Inside the base of a hanging robot, a 17 mm cable bundle runs down the centre of the first axis and must be held there while its lower end twists. Take the axis as datum. The bundle's clamp is 12 mm wide; its foot seats on a plane 11.5 mm to the side of the axis, with an M5 screw 17.5 mm ahead of it that is reached from the clamp's side only. The support is a sheet-steel wall 173.2 mm behind the axis, with M4 weld nuts 28 and 39 mm to the same side, level with the clamp. The piece passes through an opening reaching 48 mm to either side and 16 mm below the clamp's centre. It carries about 1 kg of harness, in a dry, closed space. We need 1,500 a year.

The clamp sits far from the only wall available, so this is a long, lightly loaded arm. One strip of 3 mm DC01, laser cut and bent once, does it: a 34.5 mm foot on the wall and a 200 mm arm past the axis.

The strip is 18 mm wide and stands on edge, so the harness's weight acts on the 18 mm depth. Sideways it is softer: 10 N at the axis bends the arm by 10 × 173³ / (3 × 210,000 × 40.5) = 2 mm. The foot is free for 15 mm up to its first screw, and its bending adds 10 × 173² × 15 / (210,000 × 40.5) = 0.5 mm. That makes 2.5 mm, with the wall's own give on top, which a cable bundle tolerates.

Two 4.5 mm holes, 11 mm apart, stop the foot from turning. The clamp's screw can't be held from behind, so a 7 mm hole takes an M5 weld nut on the back. The arm ends 9 mm past that screw, which supports the whole clamp foot. Zinc plating follows the welding.

The part in build123d (millimetres):

```python
"""Base bracket.

X points forward from the first axis, and Y to the side of the weld nuts. Z runs down the axis from the robot's mounting face, so the clamp's centre lies at z = 104 and +Z is down.
"""

import math
from collections import namedtuple
from build123d import *

PX = (1, 0, 0)
NX = (-1, 0, 0)
PY = (0, 1, 0)
PZ = (0, 0, 1)
NZ = (0, 0, -1)
Cut = namedtuple("Cut", "kind out at size depth above", defaults=(0, 0))


def level(points, axis, value):
    """The same places, on another level along an axis."""
    return [tuple(value if a else c for a, c in zip(axis, p)) for p in points]


def clip_height(bundle):
    return bundle / 2 + CLIP_WALL


LEAD_IN = 0.5
DRILL_POINT = 140
PITCH = {3: 0.5, 4: 0.7, 5: 0.8, 6: 1, 8: 1.25, 10: 1.5, 12: 1.75, 16: 2}
CLEAR = {3: 3.4, 4: 4.5, 5: 5.5, 6: 6.6, 8: 9, 10: 11, 12: 13.5, 16: 18}
WELD_NUTS = {3: (4.5, 7.5, 3, 0.55), 4: (6, 9, 3.5, 0.65), 5: (7, 10, 4, 0.7), 6: (8, 11, 5, 0.75), 16: (18.8, 24, 13, 1.8)}  # DIN 929 weld nuts: hole, flats, height, pilot
CLIP_WALL = 3
CLIP_REACH = 9
DUCT_FACE = -172
GASKET = 1.2
BOX_FRONT = DUCT_FACE - GASKET
BASE_CLIP_Z = 104
MAIN_BUNDLE = 17
BRACKET_THICK = 3
BRACKET_WIDTH = 18
BRACKET_SCREWS = [(BOX_FRONT, y, BASE_CLIP_Z) for y in (28, 39)]
BASE_CLIP_SCREW = (MAIN_BUNDLE / 2 + CLIP_REACH, clip_height(MAIN_BUNDLE), BASE_CLIP_Z)
BASE_BRACKET_NUT = [Cut("nut", PY, level([BASE_CLIP_SCREW], PY, BASE_CLIP_SCREW[1] + BRACKET_THICK), 5, BRACKET_THICK)]


def seat(at, out, x=None):
    """A place on a face: its Z points out of the face."""
    return Plane(origin=at, x_dir=x or (PY if out[0] else PX), z_dir=out).location


def seats(points, out, lift=0):
    return [seat(p, out) * Pos(0, 0, lift) for p in points]


def wrapped(circles):
    """The outline that runs anticlockwise round circles (x, y, r), on their tangents; a negative radius is a hollow."""
    lines = []
    for (x0, y0, r0), (x1, y1, r1) in zip(circles, [*circles[1:], circles[0]]):
        a = math.atan2(y1 - y0, x1 - x0) - math.acos((r0 - r1) / math.hypot(x1 - x0, y1 - y0))
        n = Vector(math.cos(a), math.sin(a))
        lines.append((Vector(x0, y0) + n * r0, Vector(x1, y1) + n * r1))
    edges = []
    for (a, b), (c, _) in zip(lines, [*lines[1:], lines[0]]):
        edges.append(Edge.make_line(a, b))
        if (c - b).length > 1e-6:
            edges.append(Edge.make_tangent_arc(b, (b - a).normalized(), c))
    face = Face(Wire(edges))
    return face if face.normal_at().Z > 0 else -face


def rounded(corners, inset=0):
    """A polygon of anticlockwise corners (x, y, radius), or the outline that lies inset inside it."""
    points, circles = [Vector(x, y) for x, y, _ in corners], []
    for k, (_, _, r) in enumerate(corners):
        a, b = (points[k - 1] - points[k]).normalized(), (points[(k + 1) % len(points)] - points[k]).normalized()
        centre = points[k] + (a + b) * (r / abs(a.cross(b).Z))
        circles.append((centre.X, centre.Y, math.copysign(r, b.cross(a).Z) - inset))
    return wrapped(circles)


def oblong(x0, x1, y0, y1, r=0):
    return rounded([(x0, y0, r), (x1, y0, r), (x1, y1, r), (x0, y1, r)])


def prism(outline, axis, start, end, taper=0, edge=0):
    """An outline drawn across an axis (y, z for X; x, z for Y; x, y for Z), extruded from start to end with draft, its far edge rounded."""
    out = tuple(abs(a) * math.copysign(1, end - start) for a in axis)
    with BuildPart() as solid:
        extrude(outline.rotate(Axis.X, 180) if out in (NX, PY, NZ) else outline, abs(end - start), dir=PZ)
        if taper:
            draft([f for f in solid.faces() if abs(f.normal_at().Z) < 0.5], Plane.XY, taper)
        if edge:
            fillet(solid.faces().sort_by(Axis.Z)[-1].edges(), edge)
    return seat(tuple(abs(a) * start for a in axis), out) * solid.part


def rod(d, z0, z1, bore=0):
    solid = Solid.make_cylinder(d / 2, z1 - z0, Plane.XY.offset(z0))
    return solid - rod(bore, z0, z1) if bore else solid


def spun(corners):
    """A solid of revolution about Z from (diameter, z) corners."""
    return Solid.revolve(Face(Wire.make_polygon([(d / 2, 0, z) for d, z in corners])), 360, Axis.Z)


def drill_tip(d):
    return d / 2 / math.tan(math.radians(DRILL_POINT / 2))


def cutter(cut):
    """The room that one machined feature takes, below and above its face."""
    kind, out, _, d, depth, above = cut
    if kind in ("face", "pocket", "slit"):
        return prism(oblong(-d[0] / 2, d[0] / 2, -d[1] / 2, d[1] / 2, *d[2:]), PZ, -depth, above)
    if kind == "tick":
        x, y = ((side - min(d)) / 2 for side in d)
        return prism(wrapped([(-x, -y, min(d) / 2), (x, y, min(d) / 2)]), PZ, -depth, above)
    if kind == "slot":
        width, length, along = d
        x, y, _ = Plane(seat((0, 0, 0), out)).to_local_coords(Vector(along) * (length - width) / 2)
        return prism(wrapped([(-x, -y, width / 2), (x, y, width / 2)]), PZ, -depth, above)
    if kind == "spigot":
        return spun([(d[0], 0), (d[1], 0), (d[1], above), (d[0] - 2 * LEAD_IN, above), (d[0], above - LEAD_IN)])
    if kind == "bore":
        return spun([(0, 0), (0, -depth), (d, -depth), (d, -LEAD_IN), (d + 2 * LEAD_IN, 0)])
    if kind == "blind":
        return spun([(0, 0), (0, -depth - drill_tip(d)), (d, -depth), (d, 0)])
    if kind in ("tap", "ream"):
        core, run_out = (d - PITCH[d], 3 * PITCH[d]) if kind == "tap" else (d - 0.2, 1)
        return spun([(0, 0), (0, -depth - run_out - drill_tip(core)), (core, -depth - run_out), (core, -depth), (d, -depth), (d, 0)])
    return rod(WELD_NUTS[d][0] if kind == "nut" else d, -depth, above)


def machine(cuts):
    """Takes machined features out of the part that is being built."""
    tools = [(cut, cutter(cut)) for cut in cuts]
    add([at * tool for cut, tool in tools for at in seats(cut.at, cut.out)], mode=Mode.SUBTRACT)


def holes(out, at, d, depth):
    machine([Cut("drill", out, at, d, depth)])


def folded(path, thick):
    """The section of a sheet that lies left of a path, bent at each corner with an inner radius of one thickness."""
    points = [Vector(p) for p in path]
    ways = [(b - a).normalized() for a, b in zip(points, points[1:])]
    outer, inner = [], []
    for p, a, b in zip(points, [ways[0], *ways], [*ways, ways[-1]]):
        bend = a.cross(b).Z
        q = p + Vector(-a.Y - b.Y, a.X + b.X) * (thick / (1 + a.dot(b)))
        radii = (0, 0) if abs(bend) < 1e-6 else (2 * thick, thick) if bend > 0 else (thick, 2 * thick)
        outer.append((p.X, p.Y, radii[0]))
        inner.append((q.X, q.Y, radii[1]))
    return rounded(outer + inner[::-1])


with BuildPart() as bracket:
    face = clip_height(MAIN_BUNDLE)
    add(prism(folded([(BOX_FRONT, 46), (BOX_FRONT, face), (MAIN_BUNDLE / 2 + CLIP_REACH + 9, face)], BRACKET_THICK), PZ, BASE_CLIP_Z - BRACKET_WIDTH / 2, BASE_CLIP_Z + BRACKET_WIDTH / 2))
    holes(NX, BRACKET_SCREWS, CLEAR[4], BRACKET_THICK)
    machine(BASE_BRACKET_NUT)

result = bracket.part
```
